- Job: keep a 44 kg battery from sliding forwards off its tray when a driverless truck brakes at 0.31 g, which is 134 N.
- Battery: 180 mm wide, front face upright. Its underside is 3 mm above the chassis floor, and its bottom edges are chamfered 4 mm.
- Floor: 20 mm steel plate. Its front edge isn't parallel to the battery. It reaches 26 mm ahead of the battery's face at the inboard corner, 19 mm at the middle, and under 4 mm at the outboard corner.
- Service: fitters take the stop off from above with a hand key, draw the battery out and put the stop back. It will be handled many times.
- Dry indoor use.
- 300 trucks a year, one each.

A short bar screwed to the floor is enough for 134 N. I saw it from 16 mm square S235 bar, 90 mm long, and drill two 6.6 mm holes 50 mm apart for M6 screws from above. Two screws also keep it from turning.

The height follows from the battery. Its flat face begins 7 mm above the floor, 3 mm of gap and 4 of chamfer, so a 16 mm bar, less 0.3 mm for its broken edge, meets 8.7 mm of flat face.

The floor decides how deep and how long the bar can be. With 0.5 mm of play it needs 16.5 mm of floor ahead of the battery, which ends about 30 mm outboard of the battery's middle. So the bar sits on the inboard half and ends near the battery's centre line.

It is zinc plated, since paint would soon chip off a part that is taken off at every battery change.

Saw and drill leave sharp edges and burrs on which a fitter can cut his or her fingers. So I chamfer all edges, those of the holes too, by 0.3 mm before the bar is plated.

The model, in build123d:

```python
"""Battery stop."""

from build123d import *

BATTERY_STOP, BATTERY_STOP_SCREWS = (90, 16, 16), [(-25, 0), (25, 0)]
EDGE_BREAK = 0.3  # on all edges, before plating: the stop is handled at every battery change
ADD = Mode.ADD
CUT = Mode.SUBTRACT
CLEAR = {3: 3.4, 4: 4.5, 5: 5.5, 6: 6.6, 8: 9, 10: 11, 12: 13.5, 16: 17.5}  # ISO 273, medium


def rounds(d, start, end, at=((0, 0),), plane=Plane.XY, mode=ADD):
    """Round bosses at points of a plane, from start to end along its normal."""
    with Locations(*[plane.location * Pos(u, v, (start + end) / 2) for u, v in at]):
        Cylinder(d / 2, abs(end - start), mode=mode)


def holes(d, start, end, at=((0, 0),), plane=Plane.XY):
    rounds(d, start, end, at, plane, CUT)


with BuildPart() as stop:
    Box(*BATTERY_STOP, align=(Align.CENTER, Align.CENTER, Align.MIN))
    chamfer(stop.edges(), EDGE_BREAK)
    holes(CLEAR[6], 0, BATTERY_STOP[2], BATTERY_STOP_SCREWS)
    chamfer(stop.edges().filter_by(GeomType.CIRCLE), EDGE_BREAK)

result = stop.part
```
